Each heating grid in a braking resistor is an upright 0.7 mm strip-metal sheet, 380 mm long, slit into limbs 18 mm wide that would bow out of plane at 400 to 600 °C, so something must hold the limbs in line along its upper and lower edges. A 0.3 mm mica liner is already folded over each edge for the full length and reaches 16 mm down both faces; at mid-length, 10 mm in from the edge, a 6 mm hole passes through liner and grid. The part must not join one limb to another, must be free to grow with heat, and must not drop from the lower edge; grids stand 19.5 mm apart with cooling air rising between them, and 40,000 parts are needed a year.

A thin channel gripping the lined edge holds every limb in one plane. Its gap is 0.7 + 2 x 0.3 = 1.3 mm. I use 0.4 mm stainless steel 304, because plain steel would scale at 600 °C and zinc would melt. At 40,000 a year, notched strip is roll-formed into an open channel, then crimped shut on the grid.

The legs reach about 12 mm in from the grid's edge, so some 4 mm of mica shows beyond them. At 370 mm long, the channel also stops 5 mm short of the liner at each end. Its legs stand only 0.7 mm proud of each grid face, which leaves the air its room.

Stainless grows more than the grid, so the channel is locked at one place only. At mid-length both legs have a notch 6 mm wide. A 3 mm tongue from one leg passes through the grid's hole and folds over the other leg. It stops the channel dropping, leaves both ends free, and can touch only one limb, so it shorts nothing.

The model, in CadQuery:

```python
"""Stiffener. Laid on open and crimped shut; a tongue of one jaw is clinched through the grid and over the other.

A single lock in the middle lets both ends grow, and can't short any limb."""

import math

import cadquery as cq

GRID_T = 0.7
LINER_T = 0.3
STIFFENER_L, STIFFENER_T, STIFFENER_LEG, STIFFENER_GAP = 370, 0.4, 12, GRID_T + 2 * LINER_T
TONGUE_W, TONGUE_NOTCH, TONGUE_ROOT = 3, 6, 7


def channel(length, leg, gap, t, radius):
    """A strip folded round the x axis, open toward -y."""
    depth = leg + radius
    inside = (
        cq.Workplane("XY")
        .box(length, depth, gap, centered=(True, False, True))
        .edges("|X and >Y").fillet(radius)
    )
    return (
        cq.Workplane("XY")
        .box(length, depth + t, gap + 2 * t, centered=(True, False, True))
        .edges("|X and >Y").fillet(radius + t)
        .cut(inside)
        .translate((0, gap / 2 - depth, 0))
    )


tongue = STIFFENER_LEG + STIFFENER_T - STIFFENER_GAP / 2 - TONGUE_ROOT
notch = (
    cq.Workplane("XY")
    .box(TONGUE_NOTCH, 2 * tongue, STIFFENER_LEG)
    .translate((0, -TONGUE_ROOT - tongue, 0))
)

hook_z = -STIFFENER_T / 2
hook_r = STIFFENER_GAP / 2 + STIFFENER_T
inner_r, outer_r = hook_r - STIFFENER_T / 2, hook_r + STIFFENER_T / 2
tip = -TONGUE_ROOT + tongue - math.pi * hook_r
hook = (
    cq.Workplane("YZ")
    .moveTo(-TONGUE_ROOT, hook_z + outer_r)
    .threePointArc((-TONGUE_ROOT - outer_r, hook_z), (-TONGUE_ROOT, hook_z - outer_r))
    .lineTo(tip, hook_z - outer_r)
    .lineTo(tip, hook_z - inner_r)
    .lineTo(-TONGUE_ROOT, hook_z - inner_r)
    .threePointArc((-TONGUE_ROOT - inner_r, hook_z), (-TONGUE_ROOT, hook_z + inner_r))
    .close()
    .extrude(TONGUE_W / 2, both=True)
)

stiffener = (
    channel(STIFFENER_L, STIFFENER_LEG, STIFFENER_GAP, STIFFENER_T, STIFFENER_T)
    .cut(notch)
    .union(hook)
)

result = stiffener
```
